The lid on top of a sheet-metal motor cover needs something solid to screw into and seal on. Design what goes under it, as part of the welded cover.

Start from the cover's outer end (x = 0) and the inside of its front wall (y = 0). The opposite walls have their inner faces at x = 129 and y = 284, and meet in a bend of 2 mm inside radius. All walls are 2 mm thick and end level with the seat for the lid's gasket. At x = 0 to 6 an upright frame ends 6 mm below that level and supports yours.

The lid is 2 mm sheet on a foam gasket, 18 mm wide, that is pressed from 2 to 1.3 mm. Its M6 × 10 screws, set in sealant against the coolant, are at x = 11, 67 and 123 for y = 7 and 277, and at x = 11 and 123 for y = 142.

Fitters reach the valves and plugs through here. Coolant lands on top. One per cover, 300 a year.

An M6 thread in the 2 mm walls' sheet would have two turns. The 6 mm between the upright frame and the gasket's seat allows six, so I fill it with 6 mm plate of S235. The screws pass 3.3 mm of lid and gasket, and the remaining 6.7 mm uses the full thread.

The frame is laser-cut in one piece, 129 × 284 mm. Made of four bars, it would have joints under the gasket that need welding and grinding flat.

Its sides are 18 mm wide. That backs the foam, holds all eight threads and leaves an opening of 93 × 248 mm for hands and tools. The opening's corners have a 5 mm radius. The outer corners have 2 mm, so that the frame seats in the bend of the cover's wall.

It is welded in level with the tops of the walls, so the gasket lies on one plane, and painted with the cover.

The model, in FreeCAD:

```python
"""Top frame. The cover's outer end is at x = -340 here and the inside of its front wall at y = 14; z = 0 is the frame's underside."""

import FreeCAD as App
import Part
from FreeCAD import Vector
import math

CLEAR = {5: 5.5, 6: 6.6, 8: 9, 10: 11}
LEFT = -135
SHEET = 2
BEND_R = 2
FLANGE_T = 8
FRAME_T = 6
FRAME_RIM = 16
COVER_X = (-340, LEFT - FLANGE_T)
COVER_Y = (12, 300)
STEP_X = -209
INNER_Y = (COVER_Y[0] + SHEET, COVER_Y[1] - SHEET)
TOP_SCREWS = [(x, y) for x in (-329, -273, -217) for y in (21, 291)] + [(x, 156) for x in (-329, -217)]


def rectangle(us, vs, radius=0):
    """A rectangular face between two pairs of limits, with rounded corners if asked."""
    (u0, u1), (v0, v1) = us, vs
    if not radius:
        return Part.makePlane(u1 - u0, v1 - v0, Vector(u0, v0, 0))
    r = radius
    k = r * (1 - math.sqrt(0.5))
    edges = [
        Part.LineSegment(Vector(u0 + r, v0, 0), Vector(u1 - r, v0, 0)),
        Part.Arc(Vector(u1 - r, v0, 0), Vector(u1 - k, v0 + k, 0), Vector(u1, v0 + r, 0)),
        Part.LineSegment(Vector(u1, v0 + r, 0), Vector(u1, v1 - r, 0)),
        Part.Arc(Vector(u1, v1 - r, 0), Vector(u1 - k, v1 - k, 0), Vector(u1 - r, v1, 0)),
        Part.LineSegment(Vector(u1 - r, v1, 0), Vector(u0 + r, v1, 0)),
        Part.Arc(Vector(u0 + r, v1, 0), Vector(u0 + k, v1 - k, 0), Vector(u0, v1 - r, 0)),
        Part.LineSegment(Vector(u0, v1 - r, 0), Vector(u0, v0 + r, 0)),
        Part.Arc(Vector(u0, v0 + r, 0), Vector(u0 + k, v0 + k, 0), Vector(u0 + r, v0, 0)),
    ]
    return Part.Face(Part.Wire([e.toShape() for e in edges]))


def panel(us, vs, radius=0, rim=0, holes=(), hole_d=CLEAR[6]):
    """A rectangle between two pairs of limits; with a rim, a frame."""
    flat = rectangle(us, vs, radius)
    if rim:
        flat = flat.cut(rectangle((us[0] + rim, us[1] - rim), (vs[0] + rim, vs[1] - rim), 5))
    for x, y in holes:
        circle = Part.makeCircle(hole_d / 2, Vector(x, y, 0))
        flat = flat.cut(Part.Face(Part.Wire(circle)))
    return flat.Faces[0]


outline = panel((COVER_X[0], STEP_X - SHEET), INNER_Y, BEND_R, FRAME_RIM + 2, TOP_SCREWS, 6)
thickness = FRAME_T

result = outline.extrude(Vector(0, 0, thickness))
Part.show(result)
```
